Please design the part that holds a bellows' lower collar down on the front shell of our robot, so that no finger gets under the fabric.

Datum: the robot's middle, x to the rear. The bellows follows a taut line round three circles: radius 238 at the datum and 30 at (-166, ±195). From there the line runs almost straight back, toward circles of radius 35 at (175, ±218). The folds stand up to 22 mm outside this line, and the flat collar, 0.5 mm thick, reaches to 39 mm.

M5 threads wait under the shell at (-270, 0), (-240, ±150), (-176, ±255) and (-62, ±265). The shell is thin plastic; it ends at x = -46, where a second shell moves against it by 5 mm. The part shows, so it should match the white shell. One per robot, 1,200 a year.

Between the folds and the collar's edge there are 17 mm. The strip takes 16 of them, from 23 to 39 mm outside the frame line, so it clears the folds by 1 mm and covers the collar to its edge.

It is 2 mm 5052 aluminium, cut by laser to the curve. A plastic strip of this thickness would lift between screws that stand up to 153 mm apart, and the fabric with it; aluminium is some thirty times stiffer.

Seven holes of 6.6 mm take the M5 screws and leave play for a formed shell that is never quite true. The ends stop at x = -49, 3 mm short of the shell's edge, to stay out of the moving seam. Their corners are rounded to 3 mm, since hands pass there. It is painted like the shell.

The model, in FreeCAD:

```python
"""Front bellows clamp."""

import math
import FreeCAD as App
import Part
from FreeCAD import Vector


def sin(angle):
    return math.sin(math.radians(angle))


def cos(angle):
    return math.cos(math.radians(angle))


def polar(radius, angle, centre=(0, 0)):
    return (centre[0] + radius * cos(angle), centre[1] + radius * sin(angle))


SIDES = (-1, 1)  # left, right; the nose points to -x
CLEAR = {3: 3.4, 4: 4.5, 5: 5.5, 6: 6.6, 8: 9, 10: 11}
SEAM_X = -39
SEAM_GAP = 14
STROKE = 60
ARM = 80
SWING_LINK = 62
ARM_ANGLE = -math.degrees(math.asin(STROKE / 2 / ARM))
SHAFT_X, SHAFT_Z = {"front": -240, "rear": 105}, 135
LEVER_T = 20
BELL_Y = 185
BUSH_FLANGE = 1.5
SIDE_PLAY = 0.2
LINK_GAP = SIDE_PLAY + BUSH_FLANGE
REAR_LUG_T = 22
ARM_PIN = {end: polar(ARM, ARM_ANGLE, (x, SHAFT_Z)) for end, x in SHAFT_X.items()}
FRAME_PIN = (ARM_PIN["front"][0], ARM_PIN["front"][1] + SWING_LINK)
FRAME_R = 238
MODULE, RING_TEETH, PINION_TEETH, PINION_HEADING = 3, 150, 25, -24
PINION_AT = polar(MODULE * (RING_TEETH + PINION_TEETH) / 2, PINION_HEADING)
PINION_GUARD_R = 50
FRAME_LOBES = [((FRAME_PIN[0], s * (BELL_Y + LEVER_T / 2)), 30) for s in SIDES] + [((ARM_PIN["rear"][0] - 4, s * (BELL_Y + LEVER_T + LINK_GAP + REAR_LUG_T / 2)), 35) for s in SIDES]
COLLAR_STRIP = (23, 39)
COLLAR_T = 2
COLLAR_SEAM_GAP = 3
COLLAR_NUTS = {"front": [(x, s * y) for x, y in ((-240, 150), (-62, 265)) for s in SIDES], "rear": [(x, s * y) for x, y in ((-4, 269), (220, 266)) for s in SIDES] + [(267, 120), (297, 0), (318, -128)]}
COLLAR_POSTS = {"front": [(-270, 0), (-176, -255), (-176, 255)], "rear": [(120, -279), (120, 279)]}
WAY = {"front": -1, "rear": 1}


def band(circles):
    """Straight runs and arcs round circles (centre, radius), which are listed anticlockwise."""
    pairs = list(zip(circles, circles[1:] + circles[:1]))
    normals = [math.degrees(math.atan2(b[1] - a[1], b[0] - a[0]) - math.acos((ra - rb) / math.dist(a, b))) for (a, ra), (b, rb) in pairs]
    edges = []
    for ((a, ra), (b, rb)), before, normal in zip(pairs, normals[-1:] + normals, normals):
        middle = before + (normal - before) % 360 / 2
        start, mid, end = [Vector(*polar(ra, angle, a), 0) for angle in (before, middle, normal)]
        edges.append(Part.Arc(start, mid, end).toShape())
        edges.append(Part.LineSegment(end, Vector(*polar(rb, normal, b), 0)).toShape())
    return Part.Face(Part.Wire(edges))


def frame_band(grow):
    """The lift frame's plan with its bays bridged."""
    front_left, front_right, rear_left, rear_right = FRAME_LOBES
    return band([(centre, radius + grow) for centre, radius in (rear_right, front_right, ((0, 0), FRAME_R), front_left, rear_left, (PINION_AT, PINION_GUARD_R))])


def collar_screws(end):
    return COLLAR_POSTS[end] + COLLAR_NUTS[end]


def collar_strip(end):
    """The strip on one side of the seam, with its corners rounded."""
    inside, outside = [frame_band(grow).extrude(Vector(0, 0, COLLAR_T)) for grow in COLLAR_STRIP]
    seam = SEAM_X + WAY[end] * (SEAM_GAP / 2 + COLLAR_SEAM_GAP)
    size = 1000
    half = Part.makeBox(size, size, COLLAR_T + 2, Vector(seam if end == "rear" else seam - size, -size / 2, -1))
    strip = outside.cut(inside).common(half)
    corners = [e for e in strip.Edges if abs(e.Length - COLLAR_T) < 1e-4 and all(abs(v.X - seam) < 1e-4 for v in e.Vertexes)]
    return strip.makeFillet(3, corners)


end = "front"

strip = collar_strip(end)
holes = [Part.makeCylinder(CLEAR[6] / 2, COLLAR_T + 2, Vector(x, y, -1)) for x, y in collar_screws(end)]

result = strip.cut(holes)
Part.show(result)
```
